One driven front wheel of a 14 kg mower hangs on this arm. It swings on a fixed 12 mm cross shaft, 104 mm ahead of the axle and 37 below it, in two bushes 14 mm outside and 12 long. Measured outward from the mower's centreline, the frame's side lies at 73 mm and the wheel's middle at 216. On the axle sit a gearmotor 48 mm across and 56 long, with four M3 screws on a 42 mm circle, then two bearings 12 × 28 × 8 with circlip and seal. A cap closes the motor, and a mud comb hangs below. A 20 mm compression spring presses down 41 mm behind the axle, and a tension spring hooks in 60 behind and 19 below it. A rubber sleeve 12 × 16 × 9 with a 6 mm magnet, 48 mm from the pivot, meets the frame's stop. Worst loads: 137 N upward, 84 N fore or aft, 9 N m. Wet grass; 20,000 a year.

Pivot, motor and bearings all lie parallel, so one moulding can hold them with its pull along the axle. I choose PBT-GF30: it hardly swells when wet, and the bearing seats must stay tight.

A 3 mm web, 108 mm from the centreline, joins everything. From it grow the motor's tube with a wall of about 3 mm, a nose 33.6 mm across for the bearings, and a pivot sleeve 95.5 mm long. That length matters: 137 N at the wheel loads the outer bush with about 137 × 135.5 / 83.5 = 222 N, and a shorter sleeve would raise it.

Two ribs of 2.2 mm lead from the sleeve to the motor's tube, with a cross rib between them. The web's upper edge forms a peg that centres the compression spring on its ledge. A ribbed stud carries the rubber sleeve and the magnet.

Seats for bearings and bushes are moulded 0.3 mm small, with draft, and leave stock for boring. The bushes' seats are bored to 14 mm and the bearings' to 27.92, which is 0.08 tight. Without a circlip nothing but that press fit would keep the bearings, and with them the wheel, in the arm. So after boring, a groove 29.4 mm across and 1.3 wide is cut in the bearings' seat, from 201 to 202.3 mm off the centreline. It starts where the outer bearing ends, and leaves about 2.2 mm of the nose's wall around it.

The model, in FreeCAD:

```python
"""Left arm. The origin is on the ground under the axle, on the mower's centreline; x runs outward, y to the rear and z up."""

import FreeCAD as App
import Part
from FreeCAD import Vector
import math


def tan(degrees):
    return math.tan(math.radians(degrees))


def polar(r, degrees, x=0, y=0):
    return x + r * math.cos(math.radians(degrees)), y + r * math.sin(math.radians(degrees))


def ring_of(count, r, first=0, x=0, y=0):
    return [polar(r, first + 360 * k / count, x, y) for k in range(count)]


WALL = 3
CORNER_R = WALL / 2
ROOT_R = 1
SMALL_PILOT = 2.3
WHEEL_D = 214
AXLE_Z = WHEEL_D / 2
PIVOT = (-104, 70)
ARM_STUD_R = 48
STUD_TIP_X = 66
BUFFER = (12, 16, 9)
ARM_WEB_X = 108
SLEEVE_X = (74.5, 170)
MOTOR_FACE_X = 166
BEARING_X = 185
WHEEL_BEARING_PRESS = 0.08  # how tight the bearings' seat is bored
CIRCLIP_X = BEARING_X + 16  # where the outer bearing ends
CIRCLIP_GROOVE = (29.4, 1.3)  # diameter and width, those of DIN 472 for a bore of 28
GEARMOTOR, GEARMOTOR_PCD, CAP_SCREW_R = (48, 56), 42, 33
SPRING_SEAT = (109, 41)
SPRING_Z = 112
REBOUND_EYE = (60, 88)
EYE_R = 5
COMB_Y = -4
COMB_SCREW = (18, 70)


def on_arm(along, across=0):
    """(y, z) of a place on the swing arm, measured from its pivot toward the axle."""
    return polar(math.hypot(along, across), math.degrees(math.atan2(AXLE_Z - PIVOT[1], -PIVOT[0]) + math.atan2(across, along)), *PIVOT)


ARM_L = math.dist(PIVOT, (0, AXLE_Z))
ARM_STUD = on_arm(ARM_STUD_R)
SIDE = App.Placement(Vector(0, 0, 0), App.Rotation(Vector(1, 1, 1), 120))  # drawn as seen from +x: y, height, and outward


def outline(points, z=0):
    """A closed counter-clockwise outline with round corners (a point's third number)."""
    bends = []
    for k, point in enumerate(points):
        before, here, after = [Vector(p[0], p[1], z) for p in (points[k - 1], point, points[(k + 1) % len(points)])]
        come, go = (here - before).normalize(), (after - here).normalize()
        turn = math.atan2(come.cross(go).z, come.dot(go))
        inward = Vector(-come.y - go.y, come.x + go.x, 0).normalize()
        radius = point[2]
        run = radius * abs(math.tan(turn / 2))
        middle = here + inward * (math.copysign(radius, turn) * (1 / math.cos(turn / 2) - 1))
        bends.append((here - come * run, middle, here + go * run))
    edges = []
    for (start, middle, end), following in zip(bends, bends[1:] + bends[:1]):
        if (end - start).Length > 1e-6:
            edges.append(Part.Arc(start, middle, end).toShape())
        edges.append(Part.makeLine(end, following[0]))
    return Part.Wire(edges)


def post(x, y, d, root, tip, draft=0.7, seam=0):
    """A round boss or bore of diameter d at its tip, wider toward its root by the draft; its seam is turned by that angle."""
    base, way, high = Vector(x, y, root), Vector(0, 0, math.copysign(1, tip - root)), abs(tip - root)
    if not draft:
        return Part.makeCylinder(d / 2, high, base, way)
    cone = Part.makeCone(d / 2 + high * tan(draft), d / 2, high, base, way)
    return cone.rotated(base, Vector(0, 0, 1), seam) if seam else cone


def hole(x, y, d, start, end):
    return post(x, y, d, start, end, 0)


def pilot(x, y, d, mouth, end):
    """The drafted hole for a thread-forming screw, of diameter d at its mouth."""
    return post(x, y, d - 2 * abs(end - mouth) * tan(0.7), mouth, end)


def seat(x, y, d, mouth, end, press=0):
    """A seat bored to d, less the press, and its moulded lead-in."""
    return [hole(x, y, d - press, mouth, end), post(x, y, d - 0.8, mouth, mouth + math.copysign(1, end - mouth), 45)]


def rib(a, b, thick, root, tip, draft=0.6):
    """A straight rib from a to b, that thick at its tip."""
    a, b = Vector(a[0], a[1], 0), Vector(b[0], b[1], 0)
    along = (b - a).normalize()
    side = Vector(along.y, -along.x, 0)
    sections = []
    for z, grow in ((tip, 0), (root, abs(tip - root) * tan(draft))):
        up, out, half = Vector(0, 0, z), along * grow, side * (thick / 2 + grow)
        points = [a - out + half + up, b + out + half + up, b + out - half + up, a - out - half + up]
        sections.append(Part.makePolygon(points + points[:1]))
    return Part.makeLoft(sections, True, True)


def lying(edges, height):
    """Those of the edges that lie in a plane at that height."""
    return [e for e in edges if all(abs(p.z - height) < 0.01 for p in e.discretize(4))]


def rounded(solid, radius, height):
    """The solid with its edges at that height rounded."""
    return solid.makeFillet(radius, lying(solid.Edges, height))


def inside_corners(part):
    """The edges in which two faces meet in a sharp inside corner."""
    found = []
    for edge in part.Edges:
        faces = part.ancestorsOfType(edge, Part.Face)
        if len(faces) == 2:
            at = edge.discretize(3)[1]
            one, other = [f.normalAt(*f.Surface.parameter(at)) for f in faces]
            # beside an inside corner there is material under either face
            if one.cross(other).Length > 0.5 and part.isInside(at + (one - other) * 0.01, 1e-6, True):
                found.append(edge)
    return found


def make_arm():
    """A trailing arm: pivot sleeve, motor tube and bearing nose on one web, with the springs' ledge and eye and the stop stud.

    Its seats are bored, and the groove is cut for the circlip that keeps the bearings, and with them the wheel, in the arm."""
    web, end = ARM_WEB_X, MOTOR_FACE_X + WALL
    cap_screws = ring_of(3, CAP_SCREW_R, 90, 0, AXLE_Z)
    comb_screws = [(COMB_Y + s * COMB_SCREW[0], COMB_SCREW[1]) for s in (-1, 1)]
    y, (eye_y, eye_z), (nose_y, nose_z), stud_end = SPRING_SEAT[1], REBOUND_EYE, PIVOT, STUD_TIP_X + BUFFER[2]
    plate = [(nose_y - 12, nose_z - 11, 9), (-30, 64, 10), (22, 64, 8), (eye_y + EYE_R, eye_z - EYE_R, 5), (eye_y + EYE_R, eye_z + EYE_R, 3), (y + 11, eye_z + EYE_R, 1.5), (y + 11, SPRING_Z, 0), (y + 7.8, SPRING_Z, 0),
             (y + 5, SPRING_Z + 9, 1), (y - 5, SPRING_Z + 9, 1), (y - 7.8, SPRING_Z, 0), (y - 10.5, SPRING_Z, 0), (28, 130, 20), (4, 146, 6), (-8, 146, 6), (nose_y - 12, nose_z + 11, 9)]

    # the seams of the tube and the sleeves run into a rib, which keeps the fillets at their roots whole
    arm = Part.Face(outline(plate, web)).extrude(Vector(0, 0, WALL))
    arm = arm.multiFuse([post(0, AXLE_Z, 54.6, web + 1, end, seam=167), post(0, AXLE_Z, 33.6, end - 1, BEARING_X + 23)]).removeSplitter()
    arm = arm.multiFuse([post(*PIVOT, 19, web + 1, x, seam=69) for x in SLEEVE_X]).removeSplitter()
    arm = arm.makeFillet(CORNER_R, lying(inside_corners(arm), end))

    ribs = [rib(on_arm(3.5, s * 7), on_arm(ARM_L - 21, s * 15), 2.2, web + 1, 160) for s in (-1, 1)]
    ribs.append(rib(on_arm(62, -12.4), on_arm(62, 12.4), 2, web + 1, 158))
    arm = arm.multiFuse(ribs).removeSplitter()
    arm = arm.makeFillet(CORNER_R, [e for e in inside_corners(arm) if e.BoundBox.ZLength > 40])
    arm = arm.makeFillet(ROOT_R, lying(inside_corners(arm), web + WALL))

    arm = arm.multiFuse([rib((y - 11, SPRING_Z - 1.5), (y + 11, SPRING_Z - 1.5), 2.8, web + 1.5, web + 1.5 + s * 9.5) for s in (-1, 1)]).removeSplitter()
    arm = arm.multiFuse([post(*ARM_STUD, BUFFER[0] + 2, web + 1, stud_end), post(*ARM_STUD, BUFFER[0], stud_end + 1, STUD_TIP_X), rib(on_arm(8), ARM_STUD, 2.6, web + 1, stud_end + 2)]).removeSplitter()
    arm = arm.multiFuse([post(*at, 6.4, web + 1, web + 10) for at in cap_screws] + [post(*at, 6.4, web + 1, web - 6) for at in comb_screws]).removeSplitter()

    arm = arm.cut([rounded(post(0, AXLE_Z, GEARMOTOR[0] + 0.3, web, MOTOR_FACE_X), ROOT_R, MOTOR_FACE_X), post(0, AXLE_Z, 25.2, MOTOR_FACE_X, BEARING_X)]).removeSplitter()
    arm = arm.cut(seat(0, AXLE_Z, 28, BEARING_X + 23, BEARING_X, WHEEL_BEARING_PRESS)).removeSplitter()
    arm = arm.cut(hole(0, AXLE_Z, CIRCLIP_GROOVE[0], CIRCLIP_X, CIRCLIP_X + CIRCLIP_GROOVE[1])).removeSplitter()
    arm = arm.cut([post(*PIVOT, 12.3, x, web, 0.55) for x in SLEEVE_X]).removeSplitter()
    for x, way in zip(SLEEVE_X, (1, -1)):
        arm = arm.cut(seat(*PIVOT, 14, x, x + way * 12)).removeSplitter()
    arm = arm.cut([hole(*ARM_STUD, 6.15, STUD_TIP_X - 1, STUD_TIP_X + 3), post(*ARM_STUD, BUFFER[0] - 5, web + WALL, STUD_TIP_X + 5.5), hole(*REBOUND_EYE, 3, web - 1, web + 4)]).removeSplitter()
    arm = arm.cut([pilot(*at, SMALL_PILOT, web, web + 8.5) for at in cap_screws] + [pilot(*at, SMALL_PILOT, web + WALL, web - 6) for at in comb_screws]).removeSplitter()
    arm = arm.cut([hole(*at, d, start, end + CORNER_R) for at in ring_of(4, GEARMOTOR_PCD / 2, 45, 0, AXLE_Z) for d, start in ((3.4, MOTOR_FACE_X - 1), (7.2, end))]).removeSplitter()  # with flats for their washers
    return arm.transformed(SIDE.toMatrix())


result = make_arm()
Part.show(result)
```
